- Drives a robot's wheel by a toothed belt, HTD 5M, 15 mm wide.
- Ratio: 30 teeth here, against an 18-tooth motor pulley that has flanges on both sides.
- Axle: a 14 mm stub with a 5 × 5 × 14 key standing out 2 mm. A shoulder lies behind the pulley, and an 18 mm washer with an M5 screw in front. The stub is 16.5 mm long and must end inside the pulley.
- Torque: 12 N m at the peak, in both directions.
- The endless belt is slid on sideways, with the motor let down.
- Every gram counts on a robot that hangs on a wall.
- 80 are needed a year.

Thirty teeth at 5 mm pitch give an outside diameter of 46.6 mm. The width is 17 mm: 2 mm more than the belt, and 0.5 mm more than the stub, so the washer clamps the pulley against its shoulder.

It has no flanges. The motor pulley already guides the belt, and a flange here would stop it from sliding on.

At the peak the key presses with 12 / 0.007 = 1,700 N on 9 × 2 mm of the bore's keyway. That is 95 MPa, which suits 7075. The blank is turned, the tooth gaps are milled and the keyway is broached; 80 a year would not pay for a special extrusion.

The tooth gaps are 3.2 mm wide, 2.2 mm deep and round at the bottom, and the tooth tips are rounded by 0.4 mm. Plain slots would leave sharp edges, which would cut into the roots of the belt's teeth. A standard HTD 5M form cutter for 30 teeth mills gaps and tips together, and its exact profile goes before the model's.

Six 8 mm holes on a 29 mm circle save weight. They leave 3.5 mm to the bore and 2.6 mm under the tooth gaps, and the first lies 30° from the keyway. The thinnest wall is the 1.8 mm between the keyway's corners and the holes on either side of it. Even the key's whole force on 9 mm of that wall makes 1,700 / (9 × 1.8) = 105 MPa, and 7075-T6 yields at about 500.

The model, in FreeCAD:

```python
"""Wheel pulley."""

import math
import FreeCAD as App
import Part
from FreeCAD import Vector

LEAD = 0.3
STUB_D = 14
DRIVE_BELT_W = 15
WHEEL_PULLEY_W = DRIVE_BELT_W + 2
WHEEL_KEY = (5, 14, 3, 2.3)
BELT_PITCH = 5
PITCH_LINE = 0.57
GROOVE_W = 3.2
GROOVE_DEPTH = 2.2
TIP_R = 0.4  # sharp tooth tips would cut into the roots of the belt's teeth
MOTOR_TEETH = 18
AXLE_TEETH = {"Drive": 30, "Magnet": 24}
PULLEY_R = {z: round(z * BELT_PITCH / math.tau - PITCH_LINE, 2) for z in (MOTOR_TEETH, *AXLE_TEETH.values())}
LIGHTENING = (29, 6, 8)  # holes in the wheel pulley: circle, count, diameter

Z = Vector(0, 0, 1)


def polar(r, degrees):
    return Vector(r * math.cos(math.radians(degrees)), r * math.sin(math.radians(degrees)), 0)


def circle_of(diameter, count, first=0):
    return [polar(diameter / 2, first + k * 360 / count) for k in range(count)]


def toothed(teeth):
    """The section of an HTD 5M pulley, with rounded tooth tips; the form cutter gives the exact profile."""
    r = PULLEY_R[teeth]
    half_w = GROOVE_W / 2

    # One side of the groove on the X axis, from its root to the tooth tip
    y = half_w + TIP_R
    x = math.sqrt((r - TIP_R) ** 2 - y ** 2)
    tip_angle = math.degrees(math.atan2(y, x))
    side = [
        Vector(r - GROOVE_DEPTH + half_w, half_w, 0),
        Vector(x, half_w, 0),
        Vector(x, y, 0) + polar(TIP_R, (tip_angle - 90) / 2),
        polar(r, tip_angle),
    ]
    points = [Vector(p.x, -p.y, 0) for p in reversed(side)]
    points += [Vector(r - GROOVE_DEPTH, 0, 0)] + side
    points += [polar(r, 180 / teeth), polar(r, 360 / teeth - tip_angle)]

    edges = []
    for k in range(teeth):
        turn = App.Rotation(Z, k * 360 / teeth)
        p = [turn.multVec(v) for v in points]
        edges += [
            Part.Arc(p[0], p[1], p[2]).toShape(),
            Part.LineSegment(p[2], p[3]).toShape(),
            Part.Arc(p[3], p[4], p[5]).toShape(),
            Part.LineSegment(p[5], p[6]).toShape(),
            Part.Arc(p[6], p[7], p[8]).toShape(),
            Part.Arc(p[8], p[9], p[10]).toShape(),
        ]
    return Part.Face(Part.Wire(edges))


def keyed_bore(body, d, key, length):
    """Cut a bore with a lead-in at both ends, and its keyway."""
    corners = [
        (0, 0),
        (d / 2 + LEAD, 0),
        (d / 2, LEAD),
        (d / 2, length - LEAD),
        (d / 2 + LEAD, length),
        (0, length),
        (0, 0),
    ]
    section = Part.Face(Part.makePolygon([Vector(r, 0, z) for r, z in corners]))
    bore = section.revolve(Vector(0, 0, 0), Z, 360)
    keyway = Part.makeBox(d / 2 + key[3], key[0], length, Vector(0, -key[0] / 2, 0))
    return body.cut(bore).cut(keyway)


def make_wheel_pulley():
    body = toothed(AXLE_TEETH["Drive"]).extrude(Vector(0, 0, WHEEL_PULLEY_W))
    body = keyed_bore(body, STUB_D, WHEEL_KEY, WHEEL_PULLEY_W)
    for centre in circle_of(*LIGHTENING[:2], 30):
        body = body.cut(Part.makeCylinder(LIGHTENING[2] / 2, WHEEL_PULLEY_W + 2, centre - Z))
    return body


result = make_wheel_pulley()
Part.show(result)
```
